Two temperature switches and their 120 V wiring lie on the outside of a heated drum and need a removable housing that can be earthed, 150 a year. Measured from the drum's axis, the housing closes on soft silicone sponge at radius 165.5 mm and is carried by two M4 threaded posts, 100 mm apart along the drum, with their tops at radius 186; switches and wires fill 50 x 150 mm between drum and radius 183. A cord leaves rearward through an M12 cable gland on the middle line, at radius 175, and may be pulled with 100 N. The place is splashed now and then, a manifold lies 43 mm to one side of the middle line, and nothing may stand beyond radius 215.

An earthed housing that takes a cord's pull is best in metal, and at this volume a laser-cut blank with four folded flanges needs no tooling. It is 304 sheet, 1.5 mm thick, bent to an inside radius of 1.5 mm.

Outside it is 56 x 160 mm, which leaves 53 x 157 mm inside for the switches and wires. The top rests on the posts. The rim is cut to a radius of 165 mm, so it presses 0.5 mm into the sponge all round before the screws stop.

Two 4.5 mm holes take the screws. A 100 N pull straight back puts 50 N on each, and since the cord lies 11 mm below the posts' tops, tipping adds only 11 N. The 12.2 mm gland hole ends 6.4 mm below the top, clear of the bend. Reliefs at the corners and 0.5 mm slits let the flanges fold without tearing; they are sealed with silicone against splashes.

CAD program (OpenSCAD, mm):

```openscad
// Terminal cover. z = 0 is at the feet of the posts, 159.96 from the drum's axis, and z points outward.
// y runs along the drum, with the gland at the rear, -y end.

$fn = 96;

SHEET = 1.5;  // the drum's wall; the cover's own sheet is BOX_T
BORE_R = 158.5;
WALL_R = BORE_R + SHEET;
FOOT_H = 1;
FOOT_R = WALL_R - 0.04;  // where a small flat foot beds into the wall's curve
POST_L = 25;
MAT_T = 1.5;
COVER_T = 4;
COVER_R = WALL_R + MAT_T;
BLANKET_R = COVER_R + COVER_T;
BOX_W = 56;  // takes the wires' flag terminals, 16 long, on the switches' tabs
BOX_L = 160;
BOX_T = 1.5;
BOX_BEND = 1.5;
BOX_SLIT = 0.5;
BOX_H = FOOT_H + POST_L + BOX_T;  // it seats on its posts,
BOX_RIM_R = BLANKET_R - 0.5;      // with its rim pressed into the blanket
BOX_RELIEF = BOX_BEND + BOX_T + 1;
POST_PITCH = 100;
POST_HOLE = 4.5;
GLAND_H = 15;
GLAND_HOLE = 12.2;
eps = 0.01;

// Rectangle on the x axis with its top corners rounded
module bent_profile(w, h, r) {
    hull() {
        translate([-w / 2, 0]) square([w, h - r]);
        for (x = [-1, 1])
            translate([x * (w / 2 - r), h - r]) circle(r);
    }
}

// Box on z = 0 with its four top edges rounded
module bent_box(w, l, h, r) {
    intersection() {
        rotate([90, 0, 0])
            linear_extrude(l + 2 * eps, center = true) bent_profile(w, h, r);
        rotate([90, 0, 90])
            linear_extrude(w + 2 * eps, center = true) bent_profile(l, h, r);
    }
}

module cover() {
    difference() {
        bent_box(BOX_W, BOX_L, BOX_H, BOX_BEND + BOX_T);
        translate([0, 0, -eps])
            bent_box(BOX_W - 2 * BOX_T, BOX_L - 2 * BOX_T, BOX_H - BOX_T + eps, BOX_BEND);

        // Corners: a relief where the bends meet, and a slit between the flanges
        for (x = [-1, 1], y = [-1, 1]) {
            translate([x * BOX_W / 2, y * BOX_L / 2, BOX_H])
                translate([-BOX_RELIEF, -BOX_RELIEF, -BOX_RELIEF])
                    cube([2 * BOX_RELIEF, 2 * BOX_RELIEF, BOX_RELIEF + eps]);
            translate([x * (BOX_W - 2 * BOX_T - BOX_SLIT) / 2, y * BOX_L / 2, BOX_H / 2])
                cube([BOX_SLIT, 2 * BOX_RELIEF, BOX_H + 2 * eps], center = true);
        }
        for (y = [-1, 1])
            translate([0, y * POST_PITCH / 2, BOX_H - BOX_T - eps])
                cylinder(h = BOX_T + 2 * eps, d = POST_HOLE);

        translate([0, 0, -FOOT_R])
            rotate([90, 0, 0])
                cylinder(h = BOX_L + 2 * eps, r = BOX_RIM_R, center = true, $fn = 720);

        translate([0, -BOX_L / 2, GLAND_H])
            rotate([90, 0, 0])
                translate([0, 0, -BOX_T - eps])
                    cylinder(h = BOX_T + 2 * eps, d = GLAND_HOLE);
    }
}

cover();
```
